Two of these carry a water monitor's base plate above the lid of a firefighting robot.

- Below: a flat 4 mm lid, 364 wide. Above: a 10 mm steel plate, 280 wide.
- Each tube lies across the robot. M12 screws at 120 mm each side of its middle run from the plate, through the tube, into a tapped frame under the lid.
- A loose steel sleeve, 20 mm in diameter and cut to suit, takes each screw's pull inside. It is slid in from the end.
- Vents 30 high stand on the lid between the tubes and need air above them.
- The jet pushes the plate with up to 2.5 kN horizontally, along the robot, shared by both tubes.
- Wet and muddy; 200 a year.

This part is a spacer that must not fold over sideways. Standard rectangular hollow section in S235, 100 × 60 × 3, needs only sawing and two holes.

Laid flat, it lifts the plate 60 mm, which leaves 30 above the vents. The 100 mm width gives a broad foot. Length is 280, to match the plate.

Each tube takes 1.25 kN at its top. The two upright walls bend like a portal: 1,250 N × 57 mm / 4 = 17.8 N m at a corner, over 280 × 3² / 6 = 420 mm³, or 42 MPa. That is well below the steel's 235.

The 13.5 mm holes go through both walls at 120 from the middle, 20 from each end. The ends stay open, so the sleeves slide straight in and mud can be washed out.

The part in build123d (millimetres):

```python
"""Pedestal tube."""

from build123d import *

CUT = Mode.SUBTRACT
SIDES = (1, -1)  # left, right
Z = Vector(0, 0, 1)
CLEAR = {3: 3.4, 4: 4.5, 5: 5.5, 6: 6.6, 8: 9, 10: 11, 12: 13.5, 20: 21}  # clearance holes for metric screws, by thread size
PEDESTAL_X = 140
TUBE_W, TUBE_H, TUBE_WALL = 100, 60, 3
DECK_SCREW_X = 120


def toward(point, direction):
    return Plane(origin=Vector(point), z_dir=Vector(direction)).location


def profile(*points):
    """Half section of a round piece from (diameter, z) or (diameter, z, chamfer)."""
    corners, out = [Vector(p[0] / 2, 0, p[1]) for p in points], []
    for k, (p, c) in enumerate(zip(points, corners)):
        out += [c + (n - c).normalized() * p[2] for n in (corners[k - 1], corners[(k + 1) % len(corners)])] if len(p) > 2 else [c]
    return Face(Wire.make_polygon(out))


def drilled(at, along, d, depth):
    return {"at": list(Vector(at)), "along": list(Vector(along)), "d": d, "depth": depth}


def drill(holes):
    tools = []
    for h in holes:
        d, depth = h["d"], h["depth"]
        mouth = [(h["tap"], 0), (h["tap"], h["tap_depth"]), (d, h["tap_depth"])] if "tap" in h else [(d, 0)]
        tools.append(Solid.revolve(profile((0, 0), *mouth, (d, depth), (0, depth + 0.3 * d)), 360, Axis.Z).moved(toward(h["at"], h["along"])))
    add(tools, mode=CUT)


def box_tube(w, h, length):
    """Rectangular hollow section along x."""
    with BuildSketch(Plane.YZ) as section:
        RectangleRounded(w, h, 2 * TUBE_WALL)
        RectangleRounded(w - 2 * TUBE_WALL, h - 2 * TUBE_WALL, TUBE_WALL, mode=CUT)
    extrude(section.sketch, amount=length / 2, both=True)


PEDESTAL_TUBE_HOLES = [drilled((s * DECK_SCREW_X, 0, TUBE_H / 2), -Z, CLEAR[12], TUBE_H + 2) for s in SIDES]

with BuildPart() as tube:
    box_tube(TUBE_W, TUBE_H, 2 * PEDESTAL_X)
    drill(PEDESTAL_TUBE_HOLES)

result = tube.part
```
